Three identical posts, with a fourth that also holds a mast, carry the shelves and the outer shells of a robot's cabinet. Datum: the post's foot on the cabinet's floor plate.

Three shelves meet its inner face; their top faces are 232.6, 522.6 and 692.6 mm up, each with a 22 mm lip hanging down. The top shelf is level with the post's end.

The shell's fixing pads meet the outer face, 25 mm from the inner one. They are 30 wide and 12 thick, with an M5 thread through the middle at 87.6, 357.6 and 627.6 mm up. The shell hides them from outside, so their cap screws, with 8.5 mm heads, must go in from within the cabinet.

Allow 100 N sideways at 350 mm height for a jolt. It is dry inside. We use 150 a year.

The shelf and the shell pad are 25 mm apart, which is a stock size of square tube: 25 × 25 with a 2 mm wall, in 6063-T6. Sawing it to 692.6 mm and drilling it is all the work.

A jolt of 100 N at 350 mm bends the foot with 35 Nm. The tube's 1,308 mm³ makes that 27 MPa. Welding softens this alloy to roughly 65 MPa at the foot, so the wall holds with a factor of two.

The screws must not crush the tube. At each pad the outer wall has a 5.5 mm hole and the inner wall a 9.5 mm one. The 8.5 mm head passes through the inner wall and bears on the inside of the outer one, so only that wall is clamped. The same hole lets the hex key in.

All four sides are plain elsewhere, which leaves the shelves a flat face to be welded to.

The model, in build123d:

```python
"""Frame post."""

from build123d import *

FLOOR_Z = 319
FLOOR_T = 3.42
FLOOR_TOP = FLOOR_Z + FLOOR_T
POST = 25
POST_WALL = 2
PAD_ZS, HEAD_HOLE = (410, 680, 950), 9.5  # a shell screw's head passes the post's inner wall
SHELF_ZS = dict(lower=555, middle=845, top=1015)
CLEAR = {3: 3.4, 4: 4.5, 5: 5.5, 6: 6.6, 8: 9}
LOW = (Align.CENTER, Align.CENTER, Align.MIN)
CUT = Mode.SUBTRACT
Y = Vector(0, 1, 0)


def round_boss(d, start, along, length, mode=Mode.ADD):
    with Locations(Plane(start, z_dir=along)):
        Cylinder(d / 2, length, align=LOW, mode=mode)


def hole(d, start, along, depth):
    round_boss(d, start, along, depth, CUT)


def square_tube(width, wall, length):
    with BuildPart() as tube:
        with BuildSketch():
            Rectangle(width, width)
            Rectangle(width - 2 * wall, width - 2 * wall, mode=CUT)
        extrude(amount=length)
    return tube.part


POST_L = SHELF_ZS["top"] - FLOOR_TOP

with BuildPart() as post:
    add(square_tube(POST, POST_WALL, POST_L))
    for z in PAD_ZS:
        hole(CLEAR[5], (0, 0, z - FLOOR_TOP), -Y, POST)
        hole(HEAD_HOLE, (0, 0, z - FLOOR_TOP), Y, POST)

result = post.part
```
